The rear axle of this pool cleaner swings by 7 degrees, and each end must roll to and fro in a slot. Design the roller that carries it.

Distances are from the axle's middle. The axle is 8 mm thick. The slot is 16.3 mm high, in a side wall from 147.4 to 150. At 128 an upright pin, 9.8 mm across, stands with its axis 10.65 mm ahead of the axle's; the axle pivots against it and must not slide off it sideways. A stop rib 2 mm wide stands behind the axle at the same place. A clip sits in a groove that starts at 163.3. Inside the wall there is 8.5 mm below the axle's centre.

Load: 100 N through the wall, and an estimated 145 N at the pin when the cleaner backs into a wall. Sandy pool water, no grease. 40,000 a year.

One sleeve does two jobs: it rolls in the slot, and it meets the pin. It is moulded in acetal, which slides on steel and plastic with only water between.

The tread is 16 mm across and 8 wide, from 145 to 153, so the wall stays on it as the axle swings. A 19 mm shoulder outside the wall limits sideways travel.

At 128 the sleeve has a waist of 11.4 mm between two 16 mm flanges. Pin and waist radii add up to 10.6, just inside the 10.65 available. The waist is 8.6 wide: where the pin passes the flanges' rims its chord is 8.2, so it nests between them and can't slip off.

The mould parts along the length, which frees waist and flanges. Two slides meet in the bore under the tread. There it is 8.3 mm, and it widens by 0.6 degrees per side toward both ends, so the axle is held closest where the wall carries it. The sleeve ends 0.2 mm short of the clip's groove.

The part in build123d (millimetres):

```python
"""Slot roller."""

import math
from build123d import *

DRAFT = 0.6  # degrees, on long ribs, bosses and cores
REAR_TRACK = 176
AXLE_D = 8
HUB_W = 30
SPACER_L = 11.7
CLIP_GROOVE = 0.8
ROLLER_D, ROLLER_W, ROLLER_SHOULDER, WAIST_D, WAIST_W = 16, 8, 153, 11.4, 8.6  # the rear axle rolls to and fro in two slots
LOCK_X = 128
CUT = Mode.SUBTRACT


def outline(corners, z=0.0):
    """A closed wire through corners (x, y), each rounded if it has a radius."""
    edges, ends = [], []
    for k, (x, y, *radius) in enumerate(corners):
        here = Vector(x, y, z)
        back, ahead = ((Vector(*corners[j % len(corners)][:2], z) - here).normalized() for j in (k - 1, k + 1))
        half = math.acos(max(-1, min(1, back.dot(ahead)))) / 2
        run = radius[0] / math.tan(half) if radius else 0
        middle = here + (back + ahead).normalized() * (radius[0] / math.sin(half) - radius[0]) if radius else None
        ends.append((here + back * run, middle, here + ahead * run))
    for (start, middle, end), following in zip(ends, ends[1:] + ends[:1]):
        if middle is not None:
            edges.append(Edge.make_three_point_arc(start, middle, end))
        if (following[0] - end).length > 1e-6:
            edges.append(Edge.make_line(end, following[0]))
    return Wire(edges)


def turned(profile, at=(0, 0), plane=Plane.XY):
    """The profile (r, z) revolved about an upright axis."""
    return Solid.revolve(Face(outline(profile)).moved(Plane.XZ.location), 360, Axis.Z).moved(plane.location * Pos(*at))


def post(d, z0, z1, at=(0, 0), draft=0.0, plane=Plane.XY):
    """A round post or hole, of diameter d at z0 and narrowing toward z1 by the draft."""
    return turned([(0, z0), (d / 2, z0), (d / 2 - abs(z1 - z0) * math.tan(math.radians(draft)), z1), (0, z1)], at, plane)


def clip_places(track):
    """The inner faces of the two clips at an axle's end."""
    return track - 0.2 - SPACER_L - CLIP_GROOVE, track + HUB_W + 0.3


def roller_bores():
    """A roller's bore narrows from both ends to its tread; z = 0 lies in its waist."""
    tread, end = ROLLER_SHOULDER - LOCK_X - ROLLER_W / 2, clip_places(REAR_TRACK)[0] - LOCK_X
    return [post(AXLE_D + 0.3, tread, z, draft=-DRAFT) for z in (end, -WAIST_W)]


r, waist, half, shoulder = ROLLER_D / 2, WAIST_D / 2, WAIST_W / 2, ROLLER_SHOULDER - LOCK_X
end = clip_places(REAR_TRACK)[0] - 0.2 - LOCK_X
flange = [(waist, half), (r, half + 0.04), (r, half + 1.9), (waist, half + 2)]
with BuildPart() as roller:
    add(turned([(0, -half - 2.1), *((x, -z) for x, z in flange[2::-1]), *flange, (waist, shoulder - ROLLER_W - 1), (r, shoulder - ROLLER_W), (r, shoulder), (r + 1.5, shoulder + 0.03),
                (r + 1.5, shoulder + 1.8), (waist + 0.5, shoulder + 2), (waist + 0.5, end), (0, end)]))
    add(roller_bores(), mode=CUT)

result = roller.part
```
